Datum: centre of the top face, x along travel. The plate joins bearing blocks, lead nut and a sensor carrier into one carriage.

- Four blocks on top, 29 × 26, centred at x ±20, outer sides at y ±36.5. M6 threads at (±12, ±30) and (±28, ±30), 4 mm dowels at (±20, ±32.5). The rail decides their spacing across.
- A 6 mm spring at each (±20, ±20), 7 long fitted, pushes a pip 2.5 above the face.
- The carrier lies flat underneath. Its bolts use the outer threads; 4 mm dowels at (28, 14) and (−28, −14).
- Screw, 10 across, with its axis 3.5 above the face. Nut 20 long, 20 wide, 17 high, with a 14 square waist 10 long. A yoke, 9.95 × 28, straddles the waist, reaches 2 below the face, has its foot chamfered 0.3 and has M3 threads at y ±11. Thrust 1.5 kN.

Stops stand 119 apart; travel is 50. Damp. 50 a year.

Travel fixes the length at 119 − 50 = 69, since the plate's ends meet the stops. The nut reaches 5 below the top face, so a thickness of 6 keeps it 1 mm off the carrier. Two windows let its ends through.

The yoke sits in a keyway 2 deep, so its M3 screws only keep it from tipping. Beside the windows only 3 mm of keyway wall a side is left: 1,500 / (2 × 3 × 1.7) = 147 MPa, which 6061 bears.

The dowel holes at +y fit closely. Those at −y are slots, 4.1 × 4.7, long across the travel, so those blocks settle on their own shaft before they are tightened.

Spring seats 4.5 deep give the 7 mm fitted length. The inner block screws have low heads, sunk 4.2 from below so that the carrier lies flat.

The plate is milled from both sides, with pockets from the top and screw seats from beneath, and anodised.

The part in build123d (millimetres):

```python
"""Carriage plate. z = 0 is the face that lies on the bearing blocks."""

from collections import namedtuple
from build123d import *

Thread = namedtuple("Thread", "d pitch clear")
M3 = Thread(3, 0.5, 3.4)
M6 = Thread(6, 1, 6.6)
LEAD_IN = 0.3  # chamfer at the mouth of every seat
CSK_SINK = 0.1  # countersunk heads lie just under flush
DOWEL_D = 4
Screw = namedtuple("Screw", "standard thread length head_d head_h key")
HOLDER_SCREW = Screw("ISO10642", M3, 12, 6.72, 0, 2)
MOUNT_Z = 183.5  # a level 18 above the plate's top face; "drops" are measured down from it
CARRIAGE_L, CARRIAGE_W = 69, 73
BOLT_Y = 30  # the two rows of M6 screws
SHAFT_Y = 20
SHAFT_DROP = 9
BLOCK_L = 29
BLOCK_DROP = 18  # the face that carries the carriage plate
BLOCK_HOLE_PITCH = 16
BLOCK_DOWEL_Y = 12.5  # the dowel places the block, and the shaft in its liner lines it up
LINER_OD = 12
PIP_H = 0.5
SPRING_FITTED = 7
PLATE_T = 6
LOW_HEAD_BORE, LOW_HEAD_SINK = 10.5, 4.2  # for DIN 7984 M6
CHANNEL_W, CHANNEL_DEPTH = 10, 2.2  # clears the lead screw
WINDOW_X, WINDOW_L, WINDOW_W, WINDOW_R = 7.7, 6, 22, 2.5  # clear the nut's flanges
WAIST_ROOM_W, WAIST_ROOM_DEPTH = 14.6, 3.7
KEYWAY_L, KEYWAY_DEPTH = 34, 2  # takes the nut holder's thrust
PLATE_DOWEL_X, PLATE_DOWEL_Y = 28, 14
SPRING_SEAT_D = 6.6
FLOAT_SLOT_W, FLOAT_SLOT_L = 4.1, 4.7  # the dowels of the blocks at -y float across, so that these blocks find their shaft
WAIST_L = 10
HOLDER_SCREW_Y = 11
ADAPTER_BOLT_X = 28
BLOCK_X = (CARRIAGE_L - BLOCK_L) / 2
PLATE_Z = MOUNT_Z - BLOCK_DROP
PIP_Z = MOUNT_Z - SHAFT_DROP - LINER_OD / 2 - PIP_H
SPRING_Z = PIP_Z - SPRING_FITTED
SPRING_SEAT_DEPTH = PLATE_Z - SPRING_Z
UP = (0, 0, 1)
DOWN = (0, 0, -1)
SIDES = (-1, 1)
HANGING = (Align.CENTER, Align.CENTER, Align.MAX)
CORNER_HOLES = [(i * ADAPTER_BOLT_X, j * BOLT_Y, 0) for i in SIDES for j in SIDES]
PLATE_BLOCK_HOLES = [(i * (ADAPTER_BOLT_X - BLOCK_HOLE_PITCH), j * BOLT_Y, -PLATE_T) for i in SIDES for j in SIDES]
PLATE_HOLDER_HOLES = [(0, j * HOLDER_SCREW_Y, -PLATE_T) for j in SIDES]
PLATE_DOWELS = [(i * PLATE_DOWEL_X, i * PLATE_DOWEL_Y, 0) for i in SIDES]
FLOAT_SLOTS, DATUM_HOLES = ([(i * BLOCK_X, j * (SHAFT_Y + BLOCK_DOWEL_Y), 0) for i in SIDES] for j in SIDES)
SPRING_SEATS = [(i * BLOCK_X, j * SHAFT_Y, 0) for i in SIDES for j in SIDES]


def moved(points, x=None, y=None, z=None):
    """The same pattern on another face."""
    return [tuple(old if new is None else new for old, new in zip(p, (x, y, z))) for p in points]


def facing(way, points):
    """Places for holes in a face that looks that way."""
    return Locations(*[Plane(p, z_dir=way).location for p in points])


def seat(d, depth):
    """A hole with a lead-in."""
    CounterSinkHole(d / 2, d / 2 + LEAD_IN, depth, 90)


with BuildPart() as plate:
    Box(CARRIAGE_L, CARRIAGE_W, PLATE_T, align=HANGING)
    Box(CARRIAGE_L, CHANNEL_W, CHANNEL_DEPTH, align=HANGING, mode=Mode.SUBTRACT)
    Box(2 * WINDOW_X, WAIST_ROOM_W, WAIST_ROOM_DEPTH, align=HANGING, mode=Mode.SUBTRACT)
    with BuildSketch():
        RectangleRounded(WAIST_L, KEYWAY_L, WINDOW_R)
    extrude(amount=-KEYWAY_DEPTH, mode=Mode.SUBTRACT)
    with BuildSketch():
        with GridLocations(2 * WINDOW_X, 0, 2, 1):
            RectangleRounded(WINDOW_L, WINDOW_W, WINDOW_R)
        with Locations(*FLOAT_SLOTS):
            SlotOverall(FLOAT_SLOT_L, FLOAT_SLOT_W, rotation=90)
    extrude(amount=-PLATE_T, mode=Mode.SUBTRACT)
    with facing(UP, FLOAT_SLOTS):
        Cone(0, FLOAT_SLOT_L / 2 + LEAD_IN, FLOAT_SLOT_L / 2 + LEAD_IN, align=HANGING, mode=Mode.SUBTRACT)
    with facing(UP, DATUM_HOLES):
        seat(DOWEL_D, PLATE_T)  # H7
    with facing(UP, SPRING_SEATS):
        seat(SPRING_SEAT_D, SPRING_SEAT_DEPTH)
    with facing(UP, CORNER_HOLES):
        Hole(M6.clear / 2, PLATE_T)
    with facing(DOWN, PLATE_BLOCK_HOLES):
        CounterBoreHole(M6.clear / 2, LOW_HEAD_BORE / 2, LOW_HEAD_SINK, PLATE_T)
    with facing(DOWN, PLATE_HOLDER_HOLES):
        CounterSinkHole(M3.clear / 2, HOLDER_SCREW.head_d / 2 + CSK_SINK, PLATE_T, 90)
    with facing(DOWN, moved(PLATE_DOWELS, z=-PLATE_T)):
        seat(DOWEL_D, PLATE_T)  # H7

result = plate.part
```
